Inside a motorcycle servo, 40,000 a year, one piece holds the motor, the angle sensor and the lower ends of all gear axes true to each other at up to 80 °C and 350 Hz of shake. From the output axis (z up), the 50 g motor's face lies at z = 43.5 at (22.6, -8.2), with a 6.4 mm boss and M3 holes at (26.8, -15.6) and (18.3, -0.8) that take 2 mm of screw; a 10 × 6 mm bush stands at z = 42 and bears 235 N; the sensor's face is at z = 40, with screws at (-8.6, 6.0) and (6.0, -8.6); and 2 mm pins stand at (31.6, -3.0) and (30.6, 8.5), a 3 mm pin at (15.1, 9.8). It hangs from 4.4 mm posts that end at z = 50 at (9, -16.5), (-6.2, 16.7), (27.6, 21) and (39, -11.9), under a 17.4 mm wheel at z = 45.9 on the pin at (31.6, -3.0), its hub hollow from below, 4.6 mm across and up to z = 49.4, and a 26.2 mm wheel at z = 48.9 on the 3 mm pin, within walls at x = -17.5 and 42, y = -20.5 (-23.9 in front of the motor) and 20.5 to 24.2, clear of 10 mm screw columns at (-15, ±17.3), (39, -19.7) and (37.4, 24.5), and five wires need an anchor near (24, 8).

All the gear centres depend on this piece, so the bush seat and the pin holes are formed in one core of one injection mould. PBT-GF30 is stiff and takes up little water. The pin holes are 0.02 mm under size and the bush seat 0.05 mm, for press fits.

The base is a 1.8 mm plate. Ribs tie the bush and two pins to the posts, and end at z = 47.8, below the wheel at 48.9. Where no wheel passes, a deeper frame ties the motor's front screw to its posts, because the motor's mass hangs there and shakes.

Two of the four posts enter sockets 3 mm deep. One socket is round and locates the piece; the other has 0.3 mm of slot and only clocks it, so the two can't fight. Pads 2.2 mm thick under the motor screws' heads let an M3 × 4 screw enter the motor by 1.8 mm. A post hangs down beside the wires, for a tie that keeps any pull off their solder. A core hollows this post from above. If the hole stopped at z = 45.3, the rib from the motor's rear screw would cover its edge by 0.15 mm and the core couldn't be pulled, so the hole runs on up through that rib to z = 47.8, which takes only 0.15 mm off the rib's side.

The part in CadQuery (millimetres):

```python
"""Carrier."""

import math
import cadquery as cq


def polar(radius, angle, centre=(0, 0)):
    return centre[0] + radius * math.cos(math.radians(angle)), centre[1] + radius * math.sin(math.radians(angle))


def lean(angle):
    return math.tan(math.radians(angle))


def bearing(start, end):
    return math.degrees(math.atan2(end[1] - start[1], end[0] - start[0]))


DRAFT = 1
PIN_DRAFT = 0.5
LEAD_IN = 0.3
WALL, FLOOR = 2.3, 2
Z_TOP = 66
X_LEFT, X_RIGHT, Y_SIDE, CORNER_R = -19.8, 44.3, 22.8, 4.8
Y_REAR, REAR_STEP = 26.5, (3, 13)  # the rear wall steps out round the third gear
RIGHT_BEND_Y = 14.6
MOTOR_AT = polar(24, -20)
BULGE_R = 18
COLUMN_R, COLUMN_INSIDE_R = 5.3, 5
LEFT_SCREW, FRONT_SCREW, REAR_SCREW = (-15, 17.3), (X_RIGHT - COLUMN_R, -19.7), (37.4, 24.5)
CASE_SCREWS = [(LEFT_SCREW[0], -LEFT_SCREW[1]), FRONT_SCREW, REAR_SCREW, LEFT_SCREW]
# stages: module, pinion, wheel
FIRST = (0.4, 10, 42)
SECOND = (0.5, 10, 36)
THIRD = (0.6, 10, 42)
LAST = (0.8, 9, 36)
FIRST_FACE = 2.2


def centres(stage):
    module, pinion, wheel = stage
    return module * (pinion + wheel) / 2


AXIS = (0, 0)
FIRST_AT, THIRD_AT = polar(centres(FIRST), 30, MOTOR_AT), polar(centres(LAST), 33)
SPAN = math.dist(THIRD_AT, FIRST_AT)
SECOND_AT = polar(centres(THIRD), bearing(THIRD_AT, FIRST_AT) + math.degrees(math.acos((SPAN**2 + centres(THIRD)**2 - centres(SECOND)**2) / (2 * SPAN * centres(THIRD)))), THIRD_AT)
LEVEL_GAP = 0.8
END_PLAY = 0.15
Z_CARRIER, CARRIER_T = 43.5, 1.8
Z_DECK = Z_CARRIER + CARRIER_T
Z_FIRST = Z_DECK + 0.6
Z_THIRD = Z_FIRST + FIRST_FACE + LEVEL_GAP
GEAR_HUB_H = 0.3
STEM_HOLLOW_H = 3.5
PIN_D, THIRD_PIN_D, THIRD_PIN_L = 2, 3, 19.8  # the pins are needle rollers to ISO 3096, which are never longer than their size
PIN_ROOM, SOCKET_FLOOR = 0.4, 0.8  # the room over each pin's end, and the cover's skin over the third pin
PIN_PRESS = 0.02
# pins: at, d, z, boss_r, low
PINS = [
    (FIRST_AT, PIN_D, Z_DECK + 0.2, 1.9, Z_FIRST + STEM_HOLLOW_H),
    (SECOND_AT, PIN_D, Z_DECK + 0.2, 2.1, Z_THIRD - GEAR_HUB_H),
    (THIRD_AT, THIRD_PIN_D, Z_TOP - SOCKET_FLOOR - PIN_ROOM - THIRD_PIN_L, 3.2, Z_THIRD),
]
CARRIER_PLAY, RIB_T, BRACE_T = 0.55, 1.2, 2
CARRIER_X = -16  # its left edge stands back from the wall, for the gate's stub
POSTS = [(9, -16.5), (-6.2, 16.7), (27.6, 21), (39, -11.9)]  # the first locates the carrier and the second, in a slot, clocks it; the motor hangs between the first and the last
POST_R, Z_POST, POST_SOCKET_H, POST_SLOT, POST_PILOT_D, POST_CLEAR_D = 2.2, 50, 3, 0.3, 1.8, 2.5
Z_RIB = Z_THIRD - 0.9  # all that stands under the third wheel ends here or lower, but for the boss of its own pin
FRAME_KNOT, Z_FRAME, SCREW_WELL_R = (17, -11), Z_POST - 0.4, 2.95  # the ribs round the motor
TIE_AT, Z_TIE, TIE_POST_R = (24.3, 7.8), 33, 2.2  # the wires turn down beside a post and are tied to it, so that no pull reaches their solder
TIE_POST_AT = (TIE_AT[0] - 2 * TIE_POST_R, TIE_AT[1])
TIE_W = 2.5
JOURNAL_D = 6
LOWER_BUSH_D, LOWER_BUSH_L, LOWER_SEAT_D = 10, 6, 9.95  # pressed against a shoulder, and shut in by that of the shaft
Z_LOWER_BUSH = Z_RIB - LOWER_BUSH_L
PULLEY_TURN = -85
MID_TRAVEL = 40
MOTOR_TURN = 120
MOTOR_BOSS_D = 6.4
MOTOR_SCREW_R = 8.5
MOTOR_SCREW_D = 3
MOTOR_SCREW_L = 4
MOTOR_THREAD_L = 2
MOTOR_SCREWS = [polar(side * MOTOR_SCREW_R, MOTOR_TURN, MOTOR_AT) for side in (-1, 1)]
Z_MOTOR_SCREW = Z_CARRIER + MOTOR_SCREW_L - MOTOR_THREAD_L + 0.2  # pads under the heads let the screws enter the can by 1.8, short of the windings
SENSOR_TURN = PULLEY_TURN + MID_TRAVEL + 90  # at mid travel the flat lies square to the lugs, and the wiper is in the middle of its track
Z_SENSOR = 40
SENSOR_EAR_R = 10.5
SENSOR_EARS = (-100, 100)
SENSOR_SCREWS = [polar(SENSOR_EAR_R, SENSOR_TURN + angle) for angle in SENSOR_EARS]


def round_corners(face, corners):
    """Corners (x, y, radius)."""
    for x, y, radius in corners:
        corner = min(face.Vertices(), key=lambda v: math.dist((v.X, v.Y), (x, y)))
        face = face.fillet2D(radius, [corner])
    return face


def post(radius, centre, z_tip, z_root, angle=PIN_DRAFT):
    """A round boss or core pin with that radius at its tip."""
    height = abs(z_root - z_tip)
    way = math.copysign(1, z_root - z_tip)
    return cq.Solid.makeCone(radius, radius + height * lean(angle), height, cq.Vector(*centre, z_tip), cq.Vector(0, 0, way))


def bar(start, end, width, z0, z1):
    """A rib from z0 to z1 with walls that lean in."""
    middle = ((start[0] + end[0]) / 2, (start[1] + end[1]) / 2)
    return (
        cq.Workplane("XY", origin=(*middle, z0))
        .transformed(rotate=(0, 0, bearing(start, end)))
        .rect(math.dist(start, end), width)
        .extrude(z1 - z0, taper=PIN_DRAFT)
    )


def lead_in(diameter, centre, z, way=1, size=LEAD_IN):
    """The chamfer at the mouth of a hole that opens at z, upward or downward."""
    return cq.Solid.makeCone(diameter / 2 + size, diameter / 2 - size, 2 * size, cq.Vector(*centre, z), cq.Vector(0, 0, -way))


def wall_outline():
    bulge_left = MOTOR_AT[0] - math.sqrt(BULGE_R**2 - (MOTOR_AT[1] + Y_SIDE)**2)
    bulge_right = MOTOR_AT[0] + math.sqrt(BULGE_R**2 - (MOTOR_AT[1] - FRONT_SCREW[1])**2)
    outline = (
        cq.Workplane("XY")
        .moveTo(X_LEFT, -Y_SIDE)
        .lineTo(bulge_left, -Y_SIDE)
        .threePointArc(polar(BULGE_R, -90, MOTOR_AT), (bulge_right, FRONT_SCREW[1]))
        .lineTo(X_RIGHT, FRONT_SCREW[1])
        .lineTo(X_RIGHT, RIGHT_BEND_Y)
        .lineTo(*polar(COLUMN_R - 0.3, 0, REAR_SCREW))
        .lineTo(REAR_SCREW[0], Y_REAR)
        .lineTo(REAR_STEP[1], Y_REAR)
        .lineTo(REAR_STEP[0], Y_SIDE)
        .lineTo(X_LEFT, Y_SIDE)
        .close()
    )
    return round_corners(cq.Face.makeFromWires(outline.val()), [
        (X_LEFT, -Y_SIDE, CORNER_R), (X_RIGHT, RIGHT_BEND_Y, 15), (REAR_STEP[1], Y_REAR, 15), (REAR_STEP[0], Y_SIDE, 15),
        (X_LEFT, Y_SIDE, CORNER_R), (bulge_left, -Y_SIDE, 0.6), (bulge_right, FRONT_SCREW[1], 0.6)])


def carrier_outline():
    """The inside of the housing, less the play: it passes the screw columns on their inner side."""
    corner_r = 1.6
    # drawn in by the corner radius with sharp corners, then offset out again, which rounds them
    core = cq.Face.makeFromWires(wall_outline().outerWire().offset2D(-WALL - corner_r)[0])
    columns = [
        cq.Face.makeFromWires(cq.Wire.makeCircle(COLUMN_INSIDE_R + corner_r, cq.Vector(*at, 0), cq.Vector(0, 0, 1)))
        for at in CASE_SCREWS
    ]
    core = core.cut(*columns).clean().Faces()[0]
    return core.outerWire().offset2D(corner_r - CARRIER_PLAY, "arc")[0]


def make_carrier():
    """Carries motor and sensor below, and the lower ends of all shafts above."""
    tube_r = LOWER_BUSH_D / 2 + FLOOR
    carrier = (
        cq.Workplane("XY")
        .add(carrier_outline())
        .toPending()
        .extrude(CARRIER_T, taper=DRAFT)
        .translate((0, 0, Z_CARRIER))
    )
    left_edge = (
        cq.Workplane("XZ")
        .polyline([(CARRIER_X - 5, Z_CARRIER), (CARRIER_X, Z_CARRIER), (CARRIER_X + CARRIER_T * lean(DRAFT), Z_DECK), (CARRIER_X - 5, Z_DECK)])
        .close()
        .extrude(40, both=True)
    )
    carrier = carrier.cut(left_edge)
    carrier = carrier.union(post(tube_r, AXIS, Z_RIB, Z_DECK))
    for at in POSTS[:2]:
        carrier = carrier.union(post(POST_R + 0.9, at, Z_POST + POST_SOCKET_H, Z_DECK))
    for at in POSTS[2:]:
        carrier = carrier.union(post(POST_R, at, Z_POST, Z_DECK))
    for at, _, _, boss_r, low in PINS:
        carrier = carrier.union(post(boss_r, at, low - END_PLAY, Z_DECK))

    # ribs tie the bush and the last two pins to the posts; a frame, deep but for where the third wheel passes, does so for the motor's screws
    front, rear = MOTOR_SCREWS
    ribs = [(AXIS, POSTS[0]), (AXIS, POSTS[1]), (SECOND_AT, POSTS[2])]
    braces = [(AXIS, THIRD_AT), (THIRD_AT, POSTS[2]), *[(rear, at) for at in (FRAME_KNOT, AXIS, THIRD_AT, POSTS[2])]]
    frame = [(POSTS[0], FRAME_KNOT), *[(front, at) for at in (FRAME_KNOT, POSTS[0], POSTS[3])]]
    for lines, width, top in ((ribs, RIB_T, Z_RIB - 0.2), (braces, BRACE_T, Z_RIB - 0.2), (frame, BRACE_T, Z_FRAME)):
        for start, end in lines:
            carrier = carrier.union(bar(start, end, width, Z_DECK, top))
    carrier = carrier.union(post(BRACE_T, FRAME_KNOT, Z_FRAME + 0.2, Z_DECK))
    for at, top in ((front, Z_FRAME + 0.2), (rear, Z_RIB)):
        carrier = carrier.union(post(SCREW_WELL_R + RIB_T, at, top, Z_DECK))
        carrier = carrier.cut(post(SCREW_WELL_R, at, Z_MOTOR_SCREW, top))

    # below: the foot of the bush's seat, the sensor's bosses, and the post for the wires
    carrier = carrier.union(post(tube_r, AXIS, Z_LOWER_BUSH - 1, Z_CARRIER))
    for at in SENSOR_SCREWS:
        carrier = carrier.union(post(POST_R, at, Z_SENSOR, Z_CARRIER))
        carrier = carrier.union(bar(AXIS, at, RIB_T, Z_CARRIER, Z_LOWER_BUSH - 0.5))
    carrier = carrier.union(post(TIE_POST_R, TIE_POST_AT, Z_TIE - TIE_W / 2 - 0.7, Z_CARRIER))
    carrier = carrier.cut(post(1, TIE_POST_AT, Z_TIE + 2 * TIE_W, Z_RIB))  # on up through the side of a rib, so that its core can be drawn

    for at, d, z, _, low in PINS:
        carrier = carrier.cut(cq.Workplane("XY", origin=(*at, z)).circle((d - PIN_PRESS) / 2).extrude(low - z))
        carrier = carrier.cut(lead_in(d - PIN_PRESS, at, low - END_PLAY, size=0.2))
    bush_seat = (
        cq.Workplane("XZ")
        .polyline([
            (0, Z_LOWER_BUSH - 1), (JOURNAL_D / 2 + 0.7, Z_LOWER_BUSH - 1), (JOURNAL_D / 2 + 0.8, Z_LOWER_BUSH), (LOWER_SEAT_D / 2, Z_LOWER_BUSH),
            (LOWER_SEAT_D / 2, Z_RIB - 0.5), (LOWER_SEAT_D / 2 + 0.3, Z_RIB), (0, Z_RIB)])
        .close()
        .revolve(360, (0, 0, 0), (0, 1, 0))
    )
    carrier = carrier.cut(bush_seat)

    for at in POSTS:
        carrier = carrier.cut(post(POST_CLEAR_D / 2, at, Z_CARRIER, Z_POST))
    socket_r = POST_R + 0.04
    carrier = carrier.cut(post(socket_r, POSTS[0], Z_POST, Z_POST + POST_SOCKET_H, angle=1.5))
    slot = (
        cq.Workplane("XY", origin=(*POSTS[1], Z_POST))
        .slot2D(POST_SLOT + 2 * socket_r, 2 * socket_r, bearing(*POSTS[:2]))
        .extrude(POST_SOCKET_H, taper=-1.5)
    )
    carrier = carrier.cut(slot)
    for at in POSTS[:2]:
        carrier = carrier.cut(lead_in(2 * POST_R + 0.1, at, Z_POST + POST_SOCKET_H))
    for at in SENSOR_SCREWS:
        carrier = carrier.cut(post(POST_PILOT_D / 2 - 0.04, at, Z_DECK, Z_SENSOR))
        carrier = carrier.cut(lead_in(POST_PILOT_D, at, Z_SENSOR, -1))

    motor_holes = (
        cq.Workplane("XY", origin=(0, 0, Z_CARRIER))
        .pushPoints([MOTOR_AT])
        .circle(MOTOR_BOSS_D / 2 + 0.04)
        .pushPoints(MOTOR_SCREWS)
        .circle(MOTOR_SCREW_D / 2 + 0.2)
        .extrude(Z_MOTOR_SCREW - Z_CARRIER)
    )
    carrier = carrier.cut(motor_holes)
    return carrier.cut(lead_in(MOTOR_BOSS_D + 0.08, MOTOR_AT, Z_CARRIER, -1))


result = make_carrier()
```
